Each pumping barrel of an injection pump hangs by its flange on top of an aluminium housing. This piece lies between the two and sets the barrel's height, and with it the moment when injection starts: 0.1 mm is worth about 0.5 degrees of camshaft. The nominal gap is 1.0 mm.

From the barrel's axis: the barrel passes through at 24.9 mm diameter, and two M8 studs stand 24 mm to either side. The flange above is 65 mm long in the line of the studs and 30.6 mm wide, narrowing to its ends. This piece is laid over the studs first; the barrel then goes down through it, wearing an O-ring that stands out to 25.8 mm diameter. Neighbouring barrels are 32 mm away, across that line. Pumping tries to lift the barrel with 8.6 kN (1100 bar on a 10 mm plunger), eased and renewed at every stroke, against the studs' clamping. Eight per pump make 12,000 a year.

Height is everything here, so the piece is a flat blank from DC01 sheet, 1 mm thick, and takes its accuracy from the sheet. A soft packing would settle under the pulsing 8.6 kN and let the timing drift.

The outline copies the barrel flange, 65 x 30.6 mm. That spreads the studs' clamping over the whole flange and leaves 1.4 mm to the next shim. The middle hole is sized by the barrel's O-ring, not by the barrel. A hole of 25.4 mm would pass the barrel with 0.5 mm to spare, but it is 0.4 mm smaller than the ring, which the punched edge could cut on the way in, and a cut ring leaks fuel. So the hole is 27 mm: that clears the ring even when the shim lies 0.5 mm off centre on its studs, and still leaves 1.8 mm of metal at each side. The two stud holes are 9 mm for easy fitting over M8.

At 12,000 a year a compound die pays: it cuts outline and holes in one stroke, so they stay true to each other and the blank stays flat. The same die can cut graded sheet for setting cylinders. The shims are blackened against rust.

The part in OpenSCAD (millimetres):

```openscad
// Timing shim.

$fn = 96;

SHIM = 1;
STUD_Y = 24;
FLANGE_D = 65;
BARREL_FLANGE = [
    [7, -33], [15.3, -8], [15.3, 8], [7, 33],
    [-7, 33], [-15.3, 8], [-15.3, -8], [-7, -33],
];
FLANGE_R = 12;
BARREL_HOLE = 27;  // passes the barrel's O-ring, 25.8 mm, even with the shim 0.5 mm off centre

thickness = SHIM;
eps = 0.01;

// Flange outline: rounded at the waist, ends trimmed to the flange diameter
module flange_outline() {
    ends = [for (i = [0, 3, 4, 7]) BARREL_FLANGE[i]];
    waist = [for (i = [1, 2, 5, 6]) BARREL_FLANGE[i]];

    // Angle between the flat at the waist and the sloping sides
    side = BARREL_FLANGE[1] - BARREL_FLANGE[0];
    turn = atan2(side[0], side[1]);

    intersection() {
        hull() {
            polygon(ends);
            for (p = waist)
                translate(p - FLANGE_R * [sign(p[0]), sign(p[1]) * tan(turn / 2)])
                    circle(r = FLANGE_R);
        }
        circle(d = FLANGE_D, $fn = 240);
    }
}

module hole(d) {
    translate([0, 0, -eps])
        cylinder(d = d, h = thickness + 2 * eps);
}

difference() {
    linear_extrude(thickness)
        flange_outline();

    // Bore and stud holes
    hole(BARREL_HOLE);
    for (y = [-STUD_Y, STUD_Y])
        translate([0, y, 0])
            hole(9);
}
```
